Design the fixed foot of a 10 kg robot arm, 1,000 a year, for oily shops. Datum: floor, waist axis, front +y.

- Floor: four M16 anchors, 300 mm square.
- Waist reducer: 176 mm output face at z = 151; twelve M10 of class 12.9 from below on a 140 mm circle, in fours at 18° steps centred on 90°, 210° and 330°; 8 mm dowel at (0, −70).
- Cable tube: 45 mm spigot, shoulder at z = 144.
- Stop post: at (−16, −127, 155), M10 at x ±32 and 10 mm dowels at ±12 from there. A crash pushes 29 kN sideways, 51 mm up.
- Connector: M4, 103 × 32, at (0, −168, 150), round an 84 × 35 opening.
- Rear plate: M5, 172 × 120, at y = −195, z = 76.
- Floor plate: six M4, 316 mm circle, z = 5.
- Cable bracket: M5 at (−78, −70) and (−62, −70), underside z = 42.
- Earth screw: M5 in a bare 16 mm seat at (78, −179, 106), facing the rear.
- Grease drain: M8 plug at z = 144, 30° from +x towards the front, from an 80 mm sump under the reducer.

Loads: 2,200 Nm overturning, 1,225 Nm twist. Stay inside a 500 mm square, below z = 160.

Overturning towards one corner pulls the opposite anchor with at most 2,200/0.42 = 5.2 kN. That is modest, so stiffness and access shape this piece. A ductile iron sand casting gives a round bell, widening from 115 mm radius at the top to 159 near the sole. Its wall is 9 mm measured level, which leaves 7 mm square to the slope near the sole.

Only four foot pads touch the floor. The rest of the sole stands 5 mm higher, so the floor plate has room. The plate takes 1 mm of that and its screw heads 2.2 mm, so a high spot between the feet can't lift the base while it stays under 1.8 mm.

The reducer sits in a 4 mm deep recess that centres it. Under it the deck is 18 mm thick, with a spot face for each M10 head. The bell is open below, so a driver reaches all twelve. At 40 kN each they grip with 12 × 40,000 × 0.12 × 0.07 = 4,000 Nm, over three times the twist.

The post's pad has solid metal beneath for its screws and for the two dowels, which take the crash in shear. The box at the rear carries the connector on its roof and is open behind for wiring. Only seats and holes are machined.

The part in build123d (millimetres):

```python
"""Base."""

import functools
import math
from collections import namedtuple
from build123d import *

RIGHT = (1, 0, 0)
REAR = (0, -1, 0)
UP = (0, 0, 1)
DOWN = (0, 0, -1)
STOCK = 3  # machining allowance on castings
BLEND = 4
LEAD = 0.5  # lead-in chamfer
PITCH = {3: 0.5, 4: 0.7, 5: 0.8, 6: 1, 8: 1.25, 10: 1.5, 12: 1.5, 25: 1.5}
CLEAR = {3: 3.4, 4: 4.5, 5: 5.5, 6: 6.6, 8: 9, 10: 11, 16: 18}
RING_LEAD = 2
RING_LEAD_ANGLE = 30
Facing = namedtuple("Facing", "on size inner height", defaults=(0, STOCK + 1))  # size: a diameter, or width and height
Bore = namedtuple("Bore", "on d depth cored start fit funnel", defaults=(0, True, False))
Holes = namedtuple("Holes", "on points kind d depth through sink passage", defaults=(False, None, 0))  # kind: drill, ream, tap or spot; passage: how deep the tap drill goes on
Round = namedtuple("Round", "start outside inside flare nose", defaults=(LEAD, None))
FACING_CORNER = 10


def face(origin, out):
    """A face's plane. Its x is the piece's x; on faces that look left or right its y is up."""
    return Plane(origin, x_dir=(0, out[0], 0) if out[0] else RIGHT, z_dir=out)


def polar(radius, angle):
    return radius * math.cos(math.radians(angle)), radius * math.sin(math.radians(angle))


def ring(pcd, count, first=0):
    return [polar(pcd / 2, first + k * 360 / count) for k in range(count)]


def clusters(pcd, each, step, first):
    """Three groups of bolts, between the three cranks of a cycloidal reducer."""
    return [polar(pcd / 2, first + 120 * g + step * (k - (each - 1) / 2)) for g in range(3) for k in range(each)]


def corners(width, height, x=0, y=0):
    return [(x + i * width / 2, y + j * height / 2) for i, j in ((1, 1), (-1, 1), (-1, -1), (1, -1))]


def spots(on, points, lift=0):
    return [on.location * Pos(x, y, lift) for x, y in points]


def seen_from(on, other, points):
    """The points of the face other, as they lie on the face that mates with it."""
    return [tuple(on.to_local_coords(other.from_local_coords(p)))[:2] for p in points]


Reducer = namedtuple("Reducer", "case output input bearing bolts screw grip out_d out out_bolts out_screw dowel o_ring", defaults=(None,))
WAIST = Reducer(Round(-8, [(182, 0), (222, 68)], [(150.1, 68)]), Round(-8, [(150, 68.5), (176, 89)], [(72.1, 30.1), (50, 89)]), Round(-24, [(110, -14), (72, 30)], [(58, -18.5), (50, 30)]),
                (140, 180, 16, (2, 48)), ring(204, 16, 11.25), 8, 68, 176, 89, clusters(140, 4, 18, 30), 10, (polar(70, 90), 8, 20), 100)


def dowel_hole(floor, like, reducer):
    """In the floor that a reducer's output is bolted to; like is a face that looks the way the output does."""
    at, d, long = reducer.dowel
    return Holes(floor, seen_from(floor, like, [at]), "ream", d, long / 2)


FOOT_PITCH, FOOT_R, FOOT_HIGH, SOLE_Z, PLATE_WAIST = 300, 37, 25, 5, 165
BASE_TOP, BASE_WALL, DECK_Z = 155, 9, 133
FLARE = [(159, 20), (128, 76), (115, BASE_TOP + STOCK)]
BOX_WIDE, BOX_HIGH, BOX_Z, BOX_REAR = 196, 142, 76, -195
BASE_DECK = face((0, 0, BASE_TOP), UP)
BASE_REAR = face((0, BOX_REAR, BOX_Z), REAR)
SOCKET_PAD = face((0, -168, 150), UP)
WAIST_SEAT = face((0, 0, 240), DOWN)
WAIST_OUT = WAIST_SEAT.offset(WAIST.out)
BASE_LEDGE = face((-78, -70, 42), DOWN)
Stop = namedtuple("Stop", "size screws screw grip tooth")  # a steel block; tooth: the width and height of what stands up from it
STOP_POST = Stop((90, 26, 56), [(-32, 0), (32, 0)], 10, 28, (18, 18))  # meets the waist stop at 166 degrees each way
POST_DOWEL, POST_DOWELS = (10, 30), [(-12, 0), (12, 0)]  # they take the blow in shear
STOP_X = 16
STOP_Y = 125
STOP_PAD = face((-STOP_X, -STOP_Y - 2, BASE_TOP), UP)
BRACKET_HOLES = [(0, 0), (16, 0)]
ANCHOR_HOLES = Holes(face((0, 0, FOOT_HIGH), UP), corners(FOOT_PITCH, FOOT_PITCH), "drill", CLEAR[16], FOOT_HIGH + STOCK, True)
FOOT_PIN_HOLES = Holes(face((0, 0, FOOT_HIGH - 2), UP), corners(238, 238), "drill", 8, FOOT_HIGH - SOLE_Z, True)  # hold the casting on the mill
WAIST_OUT_HOLES = Holes(face((0, 0, DECK_Z), DOWN), WAIST.out_bolts, "drill", CLEAR[10], 18, True, (18, 2))
REAR_PLATE_HOLES = Holes(BASE_REAR, corners(172, 120), "tap", 5, 13)
SOCKET_HOLES = Holes(SOCKET_PAD, corners(103, 32), "tap", 4, 13, True)  # heavy-duty housing, size 16B
POST_HOLES = Holes(STOP_PAD, STOP_POST.screws, "tap", STOP_POST.screw, 20)
POST_DOWEL_HOLES = Holes(STOP_PAD, POST_DOWELS, "ream", POST_DOWEL[0], POST_DOWEL[1] / 2)
BASE_EARTH_HOLE = Holes(BASE_REAR.offset(-14), [(78, 30)], "tap", 5, 11, False, (16, 2))
FLOOR_HOLES = Holes(face((0, 0, SOLE_Z), DOWN), ring(316, 6), "tap", 4, 8)
BASE_BRACKET_HOLES = Holes(BASE_LEDGE, BRACKET_HOLES, "tap", 5, 10)
WAIST_DRAIN_HOLE = Holes(Plane((*polar(116, 30), 144), z_dir=(*polar(1, 30), 0)), [(0, 0)], "tap", 8, 12, passage=84)  # from the sump under the reducer
BASE_CUTS = [
    *[Facing(face((x, y, 0), DOWN), 2 * FOOT_R + 8) for x, y in ANCHOR_HOLES.points],
    Facing(BASE_LEDGE.shift_origin(BASE_LEDGE.origin + Vector(4, 0, 0)), (56, 30)), BASE_BRACKET_HOLES, WAIST_OUT_HOLES, FLOOR_HOLES,
    Facing(BASE_DECK, 304, 36), Bore(BASE_DECK, WAIST.out_d, 4, 36), Bore(BASE_DECK, 80, 11, 36, 4, False), Bore(BASE_DECK, 45, 23, 36, 11),
    dowel_hole(BASE_DECK.offset(-4), WAIST_OUT, WAIST),
    POST_HOLES, POST_DOWEL_HOLES, Holes(ANCHOR_HOLES.on, ANCHOR_HOLES.points, "spot", 32, 1.6),
    Facing(SOCKET_PAD, (132, 54)), Facing(SOCKET_PAD.offset(-15), (84, 35), 0, 15), SOCKET_HOLES,
    Facing(BASE_REAR, (BOX_WIDE + 14, BOX_HIGH + 14), 90), REAR_PLATE_HOLES, BASE_EARTH_HOLE]


def polygon(on, points):
    """A sketch through (x, y) corners; a third number rounds that corner."""
    with BuildSketch(on) as drawn:
        Polygon(*[p[:2] for p in points], align=None)
        for x, y, radius in (p for p in points if len(p) == 3):
            fillet(drawn.vertices().sort_by_distance((x, y, 0))[0], radius)
    return drawn.sketch


def oblong(on, width, height, radius=0, at=((0, 0),)):
    with BuildSketch(on) as drawn, Locations(*at):
        RectangleRounded(width, height, radius) if radius else Rectangle(width, height)
    return drawn.sketch


def upright(on):
    """The plane of a profile that is revolved about on's z."""
    return Plane(on.origin, x_dir=on.x_dir, z_dir=-on.y_dir)


def turned(profile, on=Plane.XY, mode=Mode.ADD):
    revolve(polygon(upright(on), profile), Axis(on.origin, on.z_dir), mode=mode)


def rod(on, d, start, end, mode=Mode.ADD, draft=0):
    """A round boss or hollow along on's z; with draft it narrows toward its end."""
    turned([(0, start), (d / 2, start), (d / 2 - abs(end - start) * math.tan(math.radians(draft)), end), (0, end)], on, mode)


def pilot_drill(holes):
    """The drill that goes first, and how deep its full diameter goes."""
    if holes.kind == "tap":
        return round(holes.d - PITCH[holes.d] + 0.01, 1), holes.passage or holes.depth + (2.5 if holes.through else 3) * PITCH[holes.d]
    if holes.kind == "ream":
        return holes.d - 0.2, holes.depth + 1
    return holes.d, holes.depth + 0.5 * holes.through


def hole_profile(holes):
    d, deep = pilot_drill(holes)
    sink_d, sink_deep = holes.sink or (holes.d, 0)
    line = [(0, 1), (sink_d / 2, 1)] + ([(sink_d / 2, -sink_deep), (holes.d / 2, -sink_deep)] if holes.sink else [])
    if d != holes.d:
        full = deep - 0.25 if holes.through else holes.depth
        line += [(holes.d / 2, -full), (d / 2, -full)]
    return line + [(d / 2, -deep), (0, -deep - (holes.kind != "spot") * d / 2 * math.tan(math.radians(20)))]


def cutter_path(cut):
    """The solids that one machined feature takes away."""
    if isinstance(cut, Holes):
        profile, places = hole_profile(cut), spots(cut.on, cut.points)
    elif isinstance(cut, Bore):
        r, top = cut.d / 2, -cut.start
        deep, slope = (RING_LEAD, math.tan(math.radians(RING_LEAD_ANGLE))) if cut.funnel else (LEAD, 1)
        mouth = [(r, top - deep), (r + (deep + 0.2) * slope, top + 0.2)] if cut.fit else [(r, top + 0.2)]
        profile, places = [(0, -cut.depth), (r, -cut.depth), *mouth, (0, top + 0.2)], [cut.on.location]
    elif isinstance(cut.size, tuple):
        return [extrude(oblong(cut.on, *cut.size, FACING_CORNER), cut.height, mode=Mode.PRIVATE)]
    else:  # a negative inner diameter is a boss that stays
        boss, r = max(-cut.inner, 0) / 2, cut.size / 2
        profile, places = [(boss, 0), (r, 0), (r, cut.height), (boss, cut.height)], [cut.on.location]
    tool = revolve(polygon(Plane.XZ, profile), Axis.Z, mode=Mode.PRIVATE)
    return [place * tool for place in places]


def machine(cuts):
    """Takes faces, then bores, then holes out of the piece that is being built."""
    for kind in (Facing, Bore, Holes):
        if tools := [tool for cut in cuts if isinstance(cut, kind) for tool in cutter_path(cut)]:
            add(tools, mode=Mode.SUBTRACT)


def flare(offset, bottom, top):
    """The base's bell in half section, moved outward by offset."""
    points = [(r + offset, z) for r, z in FLARE]
    with BuildSketch(Plane.XZ) as drawn:
        with BuildLine():
            ThreePointArc(*points)
            Polyline(points[2], (0, points[2][1]), (0, bottom), (points[0][0] + 1, bottom), points[0])
        make_face()
        with Locations((0, top)):
            Rectangle(400, 400, align=(Align.CENTER, Align.MAX), mode=Mode.INTERSECT)
    return drawn.sketch


@functools.cache
def base_skin():
    foot = Vector(FOOT_PITCH / 2, FOOT_PITCH / 2)
    toe = [foot + Vector(polar(FOOT_R, a)) for a in (-18, 45, 108)]
    with BuildPart() as skin:
        with BuildSketch(Plane.XY.offset(SOLE_Z)):  # four feet, with hollow sides between them
            with BuildLine():
                for turn in range(0, 360, 90):
                    a, b, c, waist, onward = (p.rotate(Axis.Z, turn) for p in (*toe, Vector(0, PLATE_WAIST), toe[0].rotate(Axis.Z, 90)))
                    ThreePointArc(a, b, c)
                    ThreePointArc(c, waist, onward)
            make_face()
        extrude(amount=FOOT_HIGH - SOLE_Z - 2, taper=2)
        for x, y in ANCHOR_HOLES.points:
            rod(face((x, y, SOLE_Z), DOWN), 2 * FOOT_R - 2, 0, SOLE_Z + STOCK, draft=3)
            rod(face((x, y, FOOT_HIGH), UP), 2 * FOOT_R - 4, -3, 0, draft=30)
        revolve(flare(0, SOLE_Z, BASE_TOP + STOCK), Axis.Z)
        fillet(skin.edges(Select.NEW), BLEND)
        revolve(flare(3, SOLE_Z, BASE_TOP - 4).rotate(Axis.Z, 76), Axis.Z, 28)  # the raised band at the front
        side, roof = BOX_WIDE / 2, BOX_Z + BOX_HIGH / 2
        extrude(polygon(Plane.XZ, [(side + 2, SOLE_Z), (side - 1, roof, 10), (1 - side, roof, 10), (-side - 2, SOLE_Z)]), STOCK - BOX_REAR, REAR)
        fillet(skin.edges(Select.NEW), BLEND - 1)
        extrude(oblong(SOCKET_PAD.offset(-4), 118, 46, 5), 4 + STOCK, taper=3)
        extrude(oblong(STOP_PAD.offset(-10), STOP_POST.size[0] + 6, 48, 6, [(0, 10.5)]), 10 + STOCK, taper=3)
    return skin.part


@functools.cache
def base_room():
    with BuildPart() as room:
        revolve(flare(-BASE_WALL, 0, DECK_Z), Axis.Z)
        extrude(oblong(BASE_REAR.offset(STOCK + 2), BOX_WIDE - 2 * BASE_WALL, BOX_HIGH - 20, 30), -150)
        rod(WAIST_OUT_HOLES.on, WAIST.out_d, DECK_Z - BASE_TOP, 0, Mode.SUBTRACT)  # the deck keeps its thickness under the whole bolt circle
        rod(BASE_DECK, 38, -30, 5)
        extrude(oblong(BASE_LEDGE.offset(STOCK), 44, 18, 8, [(4, 0)]), -110, mode=Mode.SUBTRACT)
        extrude(oblong(STOP_PAD, *STOP_POST.size[:2], 12), -30, mode=Mode.SUBTRACT)
        extrude(oblong(BASE_EARTH_HOLE.on, 40, 20, 9, shifted(BASE_EARTH_HOLE.points, 10)), -18, mode=Mode.SUBTRACT)
    return room.part


def shifted(points, x, y=0):
    return [(u + x, v + y) for u, v in points]


with BuildPart() as base:
    add(base_skin())
    add(base_room(), mode=Mode.SUBTRACT)
    machine([FOOT_PIN_HOLES, ANCHOR_HOLES, WAIST_DRAIN_HOLE, *BASE_CUTS])

result = base.part
```
